The open top of a delivery robot's formed nose is closed by a flat sheet-metal roof. The shell's cut edge is too narrow to seal against, so design a support for the left half, from the centre plane outward.

Datum: the roof's underside, z 0; the bulkhead's front face, x 0; the centre plane, y 0. Millimetres.

- Roof screws are M3 at (x, y) 80, 42; 71, 122; and 40, 208. They reach 6 below the roof.
- The roof's edge turns at 89, 98 and 40, 235.
- A sponge gasket 3 thick and 18 wide follows that edge. Squeeze it by a third.
- The shell's upper edge is cut at z -2. There its inner face lies 3 to 4 inside the roof's edge. Along the front it slopes outward and down at 37°.
- The shell is ASA. Its back edge is at x 2.

When someone leans on the lid, the roof passes about 150 N to the front edge. Rain stands on the roof. 40 a year.

The gasket needs a flat land and a fixed squeeze, whatever torque the fitter uses. The land lies 2 mm below the roof, so the 3 mm sponge is squeezed by a third. Three 10 mm bosses rise through it to touch the roof, and they stop the screws from crushing it further.

The plate is 5.5 mm thick and reaches 18 mm in from the roof's edge. Its outer face copies the shell's inside, moved 0.2 mm back and 0.2 mm inward for glue; square to the 37° slope this leaves 0.12 mm. On that slope the plate's thickness gives a bond about 9 mm wide. Over the 98 mm front stretch, 150 N is 150 / (9 × 98) = 0.17 N/mm². But the load comes down on the boss, 9.5 mm inboard of the bond's middle, and peels the bond's upper edge with 150 × 9.5 / (98 × 9² / 6) = 1.1 N/mm². With the direct pull of 0.17 × cos 37° = 0.14, that edge sees about 1.2 N/mm². So the glue must be a toughened structural adhesive that holds at least 5 N/mm² in tension on both plastics, on roughened faces.

Each boss is 8.5 mm deep, with a 4 mm hole for a melted-in M3 insert. Its rim is chamfered 0.8 mm.

PA12 printed from powder follows the curved shell without a tool, which is right for 40 pieces.

CAD program (CadQuery, mm):

```python
"""Left brow ledge. Bonded inside the nose's upper edge: a flat land for the roof's gasket, with bosses that set its squeeze.

Drawn in the robot's coordinates: the brief's datum lies at x 232, y 0, z 536."""

import math
import cadquery as cq

FRONT = 230
SIDE = 235  # half the width of the robot's frame
SHEET = 2  # bulkhead and roof
WALL_Y = SIDE + 3  # the nose's side at its back edge
SHELL = 4
BOND = 0.2  # glue line
GASKET_GAP = 2
NOSE_BACK = FRONT + SHEET
ROOF_Z = 536
NOSE_EDGE = NOSE_BACK + GASKET_GAP
NOSE_TOP = ROOF_Z - GASKET_GAP
# the nose's profiles above its brow
NOSE_FRONT = ((351, 514), (276, 571))
NOSE_CHEEK = ((303, 514), (225, 571))  # at CHEEK_Y
NOSE_FLANK = ((WALL_Y, 514), (WALL_Y, 571))  # at the back
CHEEK_Y, CHEEK_ANGLE = 233, 20
FLANK_DRAFT = 4
NOSE_CORNER, NOSE_CREASE = 14, 18
ROOF = ((272, SIDE), (321, 98))
LEDGE_W, LEDGE_T, LEDGE_BOSS_D = 18, 5.5, 10  # inside the nose's upper edge; the roof's gasket lies on it
ROOF_HOLES = ((312, 42), (303, 122), (272, 208))  # M3; they draw the roof onto the ledge's bosses
INSERT_L = 6  # length of the M3 insert


def cos(degrees):
    return math.cos(math.radians(degrees))


def both_sides(half):
    """An outline that is symmetric about y = 0, from its left half."""
    return [*half, *((x, -y) for x, y in half[::-1])]


def nose_slab(rows):
    """Everything behind one of the nose's profiles, inside the shell."""
    return (
        cq.Workplane("XZ")
        .polyline([(-700, rows[0][1]), *rows, (-700, rows[-1][1])])
        .close()
        .offset2D(-SHELL)
        .extrude(700, both=True)
    )


def nose_room():
    """The room inside the nose's left half, around the ledge; it runs on past the trimmed edges."""
    cheek = (
        nose_slab([((x - NOSE_BACK) * cos(CHEEK_ANGLE), z) for x, z in NOSE_CHEEK])
        .rotate((0, 0, 0), (0, 0, 1), CHEEK_ANGLE)
        .translate((NOSE_BACK, CHEEK_Y, 0))
    )
    flank = (
        nose_slab([((y - WALL_Y) * cos(FLANK_DRAFT), z) for y, z in NOSE_FLANK])
        .rotate((0, 0, 0), (0, 0, 1), 90 - FLANK_DRAFT)
        .translate((NOSE_BACK, WALL_Y, 0))
    )
    corner, crease = (cq.selectors.NearestToPointSelector((x, y, 530)) for x, y in ROOF)
    return (
        cq.Workplane("XY", origin=(NOSE_BACK - 12, 0, 520))
        .box(200, 300, 20, centered=False)
        .intersect(nose_slab(NOSE_FRONT))
        .intersect(cheek)
        .intersect(flank)
        .edges(corner)
        .fillet(NOSE_CORNER - SHELL)
        .edges(crease)
        .fillet(NOSE_CREASE - SHELL)
    )


# the ledge follows the nose's upper edge
opening = (
    cq.Workplane("XY", origin=(0, 0, NOSE_TOP + 1))
    .polyline(both_sides([(FRONT - 30, WALL_Y), *ROOF])[::-1])
    .close()
    .offset2D(-LEDGE_W)
    .extrude(-LEDGE_T - 2)
)
ledge = (
    cq.Workplane("XY", origin=(NOSE_EDGE, BOND / 2, NOSE_TOP - LEDGE_T))
    .box(120, WALL_Y, LEDGE_T, centered=False)
    .cut(opening)
    .intersect(nose_room().translate((-BOND, -BOND, 0)))
)

# bosses for the roof's inserts
roof_plane = cq.Workplane("XY", origin=(0, 0, ROOF_Z))
bosses = (
    roof_plane.pushPoints(ROOF_HOLES)
    .circle(LEDGE_BOSS_D / 2)
    .extrude(-(INSERT_L + 2.5))
    .faces(">Z")
    .edges()
    .chamfer(0.8)
)
holes = roof_plane.pushPoints(ROOF_HOLES).circle(2).extrude(-(INSERT_L + 1))

result = ledge.union(bosses).cut(holes)
```
